This piece closes the upper end of a car damper and bolts it to the chassis. Measure from the bolt's centre along the damper's axis. The bolt runs through a spherical bearing, 26 mm outside and 9 mm wide, held by an SB 26 snap ring. On each side a rubber boot and its ring need a recess 30 mm wide and 4.5 mm deep. The chassis lugs are 45 mm apart, end at 18 mm and may tilt 8°. The damper tube has an M52 x 1.5 thread behind a plain nose, 50 mm in diameter and 8 mm long, whose end lies at 34 mm; a 2 mm O-ring seals the nose. In a hard hit the piston's stem, with a nut 21 mm across corners, comes to 22 mm. A hose banjo with an M10 x 1 bolt and 14 mm washers connects from the side. Oil reaches 75 bar, the eye carries 11 kN either way, and road salt gets everywhere. We need 400 a year.

Pressure, an eye and a hose port meet here, so I make it in one piece of 7075 aluminium: turned as a bullet 57 mm across, then milled, then anodised black. The eye is milled to 30 mm from both sides. Its flanks slope out at 45° from 18 mm, which clears the lugs at 8° of tilt.

A pocket of 28 mm diameter gives the piston's nut room down to 20 mm. At least 5 mm of metal stays between it and the boot recesses. The port's flat lies 27 mm from the axis and is 16 mm wide for the washer, and its thread runs 13 mm into the pocket.

The tube's thread is 10 mm long with a relief behind it. The wall outside the O-ring groove is only 1.9 mm: 7.5 × 26.6 / 1.9 = 105 MPa at full pressure. One bearing shoulder is solid metal, so only the other side needs a snap ring.

The model, in FreeCAD:

```python
"""Body cap."""

from math import atan2, cos, radians, sin, tan

import FreeCAD as App
import Part
from FreeCAD import Vector

EDGE = 0.5
BODY_D = 52
NECK_D = 50
TUBE_X, TUBE_NOSE = 34, 8  # its sealing end in the cap
CAP_D, CAP_L, NOSE_R, CAP_BLEND, RAMP_X, RAMP_ANGLE = 57, 52, 23, 32, 18, 45
POCKET_D = 28
POCKET_X = 20
PORT_X = 26
PORT_FACE = 27
SPOT_D = 16
PORT_D = 10
EYE_W = 30
BLEND = 5
BEARING_W = 9
SHOULDER_D = 23.5
BEARING_SEAT = 25.97  # P7, which stays tight in the warm aluminium
CLIP_D = 27
CLIP_W = 1.3
BOOT_D = 30
BOOT_SEAT = 4.5
GLAND = {1.5: (1.2, 2.1), 2: (1.6, 2.7), 2.5: (2, 3.3)}
RINGS = {"Body cap": (NECK_D, 2, TUBE_X + 1.8)}

X = Vector(1, 0, 0)
Y = Vector(0, 1, 0)
Z = Vector(0, 0, 1)


def disc(d, z0, z1, axis=Z, origin=Vector(0, 0, 0)):
    return Part.makeCylinder(d / 2, z1 - z0, origin + axis * z0, axis)


def gland(name):
    d, cord, z = RINGS[name]
    depth, width = GLAND[cord]
    return disc(d + 2 * depth, z, z + width)


def bearing_seat():
    """Through the eye along y: seat with a shoulder and a ring groove, and a recess for a boot at each face."""
    seat = (
        disc(SHOULDER_D, -EYE_W / 2, 0, Y)
        .fuse(disc(BEARING_SEAT, -BEARING_W / 2, EYE_W / 2, Y))
        .fuse(disc(CLIP_D, BEARING_W / 2, BEARING_W / 2 + CLIP_W, Y))
    )
    for side in (1, -1):
        seat = seat.fuse(disc(BOOT_D, EYE_W / 2 - BOOT_SEAT, EYE_W, Y * side))
    return seat.removeSplitter()


def side_cut(start, angle):
    """What is milled off one side of an eye, as (z, y): the flat, a blend, and a slope that starts at z = start."""
    top = start + 25 / tan(radians(angle))
    outline = [(-30, EYE_W / 2), (start, EYE_W / 2), (top, EYE_W / 2 + 25), (-30, EYE_W / 2 + 25)]
    points = [Vector(-CAP_D, y, z) for z, y in outline]
    block = Part.Face(Part.makePolygon(points + points[:1])).extrude(X * (2 * CAP_D))
    corner = Vector(0, EYE_W / 2, start)
    edge = min(block.Edges, key=lambda e: e.CenterOfMass.distanceToPoint(corner))
    return block.makeFillet(BLEND, [edge])


def cap_blank():
    rise = CAP_D / 2 - NOSE_R
    flank = (CAP_BLEND**2 + (CAP_D / 2) ** 2 - NOSE_R**2) / (2 * rise)  # tangent to the nose and the skirt
    end = -atan2(CAP_BLEND, flank - CAP_D / 2)
    mid = (end - radians(90)) / 2

    tip = Vector(0, 0, -NOSE_R)
    nose_mid = Vector(NOSE_R * cos(mid), 0, NOSE_R * sin(mid))
    nose_end = Vector(NOSE_R * cos(end), 0, NOSE_R * sin(end))
    flank_mid = Vector(CAP_D / 2 - flank + flank * cos(end / 2), 0, CAP_BLEND + flank * sin(end / 2))
    skirt = Vector(CAP_D / 2, 0, CAP_BLEND)
    rim = [
        skirt,
        Vector(CAP_D / 2, 0, CAP_L - EDGE),
        Vector(CAP_D / 2 - EDGE, 0, CAP_L),
        Vector(0, 0, CAP_L),
        tip,
    ]
    edges = [
        Part.Arc(tip, nose_mid, nose_end).toShape(),
        Part.Arc(nose_end, flank_mid, skirt).toShape(),
    ] + Part.makePolygon(rim).Edges
    return (
        Part.Face(Part.Wire(edges))
        .revolve(Vector(0, 0, 0), Z, 360)
        .cut(disc(POCKET_D, POCKET_X, CAP_L))
        .cut(disc(NECK_D + 0.1, TUBE_X, CAP_L))
        .cut(gland("Body cap"))
        .cut(disc(BODY_D, TUBE_X + TUBE_NOSE, CAP_L))
        .cut(disc(BODY_D + 0.4, TUBE_X + TUBE_NOSE - 2.5, TUBE_X + TUBE_NOSE))
    )


flat = side_cut(RAMP_X, RAMP_ANGLE)
cap = (
    cap_blank()
    .cut(flat)
    .cut(flat.rotated(Vector(0, 0, 0), Z, 180))
    .cut(bearing_seat())
    # banjo face and port
    .cut(disc(SPOT_D, PORT_FACE, PORT_FACE + 5, X, Vector(0, 0, PORT_X)))
    .cut(disc(PORT_D, 0, PORT_FACE, X, Vector(0, 0, PORT_X)))
    .removeSplitter()
)

result = cap
Part.show(result)
```
